- The fixed pivot of a small sprung rocker that centres a tiller.
- Datum: the top face of a 10 mm steel plate with an M6 thread on the pivot's axis.
- The rocker is 8 thick; its underside must run 19 above the plate.
- In it sits a plastic flanged bush: bore 12, length 9 in all, with a flange 20 across and 1 thick on the underside.
- A washer, 18 across with a 6.4 hole, goes on top.
- The rocker swings up to 10° and must stay free, without tilting.
- Side load from spring and cam: up to 110 N. The spring pulls 10 below the rocker's underside and the cam pushes 14 above it, so they also tilt the rocker on its pivot, with up to 4.6 N m.
- Sheltered, but damp. 150 a year.

The side load is small: 110 N on a 12 × 8 bush is about 1 MPa. The tilting moment is not: over the bush's length of 9 it presses the ends with 6 × 4600 / (12 × 9²), about 28 MPa. Plain acetal would creep under that, so the bush must be of a filled bearing plastic rated for 80 MPa, in the same size. The steel journal bends at only about 34 MPa. The post's shape therefore follows from height and free running.

The post is turned from bright S235 bar, 20 across, so the foot and the bush's flange get a full seat without turning the outside. The foot part is 18 high. With the 1 mm flange on its shoulder, the rocker runs 19 above the plate.

The journal is turned to 11.95. Zinc plating adds about 0.016, which leaves some 0.03 of play in the bush. It is 9.3 long, against 9 for the bush, so the washer clamps on the post's end and the rocker keeps 0.3 of end play however hard the screw is tightened.

A 6.6 bore lets one M6 screw hold washer and post to the plate. The journal's top edge has a 0.5 chamfer to lead the bush on. All of it is done in one chucking and parted off.

CAD program (build123d, mm):

```python
"""Rocker post. z = 0 is the rocker's underside."""

from build123d import *

SENSOR_Z = -85
ROCKER_Z = -66
ROCKER_T = 8
ROCKER_JOURNAL = 11.95


def outline(points, radius=0):
    """A sketch through corners; a corner's third number, or else radius, rounds it."""
    corners = [p[:2] for p in points]
    if sum(a[0] * b[1] - a[1] * b[0] for a, b in zip(corners, corners[1:] + corners[:1])) < 0:
        corners.reverse()
    with BuildSketch() as shape:
        Polygon(*corners, align=None)
        for x, y, *own in points:
            if r := own[0] if own else radius:
                fillet(shape.vertices().sort_by_distance((x, y, 0))[0], r)
    return shape.sketch


def turned(profile):
    """A solid of revolution about z through (diameter, z) corners; a third number chamfers the corner."""
    corners, points = [Vector(p[0] / 2, p[1]) for p in profile], []
    for k, (p, corner) in enumerate(zip(profile, corners)):
        beside = corners[k - 1], corners[(k + 1) % len(corners)]
        points += [corner + (other - corner).normalized() * p[2] for other in beside] if len(p) > 2 else [corner]
    with BuildPart() as body:
        with BuildSketch(Plane.XZ):
            add(outline([(p.X, p.Y) for p in points]))
        revolve(axis=Axis.Z)
    return body.part


POST_TOP = ROCKER_T + 0.3

foot = SENSOR_Z - ROCKER_Z

result = turned([(6.6, foot), (20, foot), (20, -1), (ROCKER_JOURNAL, -1), (ROCKER_JOURNAL, POST_TOP, 0.5), (6.6, POST_TOP)])
```
